Keep jets of water off a track gearmotor that sits in the open. Distances run from the gearbox's mounting face along the motor's axis.

The gearbox is 52 mm across up to 68 mm, widens to the 70 mm motor at 86 mm, and a 56 mm brake ends at 170 mm. At the face lies a 78 mm adapter flange. Four M5 × 30 cap screws on a 68 mm circle clamp cover and adapter to the machine. They must come out with the motor and cover in place.

A cap closes the far end, its shoulder at 180 mm. Its spigot is 74.4 mm for the first 8 mm, then 72.8 mm, with a 2 mm O-ring 14 mm in, 73.8 mm across before squeezing. Three radial M3 screws at 120° hold it, 5 mm in.

The axis is 87 mm above the ground; leave 40 mm free. 24 a year.

Seals at both ends call for true round bores, so I turn the cover from thick 6061 tube.

The screws set its outline. They sit at 34 mm radius, so behind the 8 mm flange I neck the cover down to 58 mm for 54 mm of length. A 30 mm screw with its head backs out there and tips aside; a ball-end key reaches it along the neck. Then the cover widens to 78 mm round the motor, with a 73 mm bore and 2.5 mm of wall.

The neck's bore is 52.6 mm, with a groove 6 mm in for an O-ring on the gearbox. At the far end the mouth is opened to 74.6 mm for 9 mm, with a taper behind it. The cap's O-ring passes the three screw holes there untouched and seals in the smooth bore beyond. White powder coating goes outside; the sealing bores are masked.

CAD program (build123d, mm):

```python
"""Motor cover."""

from functools import cache
from math import cos, radians, sin
from build123d import *

CLEAR = {3: 3.4, 4: 4.5, 5: 5.5, 6: 6.6, 8: 9}  # ISO 273 medium
EDGE, BREAK = 0.5, 0.3  # lead-in chamfers, broken edges
HOUSING_BOLT_R = 34
GEARBOX_D = 52
NECK_D, NECK_L, CAN_D, CAN_FROM, CAN_L, CAN_FLANGE_T = 58, 62, 78, 82, 180, 8
NECK_BORE, CAN_BORE = 52.6, 73
CAP_SCREW_Z = 5
MOUTH_D, MOUTH_L, MOUTH_LEAD = 74.6, 9, 2.5  # wider than the cap's O-ring, which so passes the screw holes untouched
RING_GROOVE = 2.65
RING_DEPTH = 1.6
NECK_RING_Z = 6
CUT = Mode.SUBTRACT


def polar(r, angle, about=(0, 0)):
    return (about[0] + r * cos(radians(angle)), about[1] + r * sin(radians(angle)))


def bolt_circle(r, count, start=0):
    return [polar(r, start + 360 * k / count) for k in range(count)]


def half_section(*corners):
    """Half the section of a round piece, from corners (radius, z) or (radius, z, chamfer)."""
    points = []
    for before, corner, after in zip(corners[-1:] + corners[:-1], corners, corners[1:] + corners[:1]):
        here = Vector(corner[:2])
        points += [here + (Vector(other[:2]) - here).normalized() * corner[2] for other in (before, after)] if corner[2:] else [here]
    with BuildSketch(Plane.XZ) as section:
        Polygon(*points, align=None)
    return section.sketch


def holes(d, points, plane=Plane.XY):
    with BuildSketch(plane) as pattern:
        with Locations(*points):
            Circle(d / 2)
    return pattern.sketch


def at(point, z_dir=(0, 0, 1), x_dir=None):
    z_dir = Vector(z_dir)
    return Plane(point, x_dir or ((0, 1, 0) if abs(z_dir.X) > 0.9 else (1, 0, 0)), z_dir).location


HOUSING_BOLTS = bolt_circle(HOUSING_BOLT_R, 4, 45)
CAP_SCREW_ANGLES = (90, 210, 330)


def radial(r, angle, z):
    return at((*polar(r, angle), z), (*polar(1, angle), 0), (0, 0, 1))


@cache
def make_motor_cover():
    groove, low, high = GEARBOX_D / 2 + RING_DEPTH, NECK_RING_Z - RING_GROOVE / 2, NECK_RING_Z + RING_GROOVE / 2
    with BuildPart() as part:
        revolve(half_section(
            (NECK_BORE / 2, 0, EDGE), (CAN_D / 2, 0, EDGE), (CAN_D / 2, CAN_FLANGE_T), (NECK_D / 2, CAN_FLANGE_T), (NECK_D / 2, NECK_L), (CAN_D / 2, CAN_FROM),
            (CAN_D / 2, CAN_L, EDGE), (MOUTH_D / 2, CAN_L, BREAK), (MOUTH_D / 2, CAN_L - MOUTH_L), (CAN_BORE / 2, CAN_L - MOUTH_L - MOUTH_LEAD),
            (CAN_BORE / 2, CAN_FROM + 1), (NECK_BORE / 2, NECK_L + 1),
            (NECK_BORE / 2, high), (groove, high), (groove, low), (NECK_BORE / 2, low)), Axis.Z)
        extrude(holes(CLEAR[5], HOUSING_BOLTS), CAN_FLANGE_T, mode=CUT)
        with Locations(*[radial(CAN_D / 2, a, CAN_L - CAP_SCREW_Z) for a in CAP_SCREW_ANGLES]):
            Hole(CLEAR[3] / 2, 5)
    return part.part


result = make_motor_cover()
```
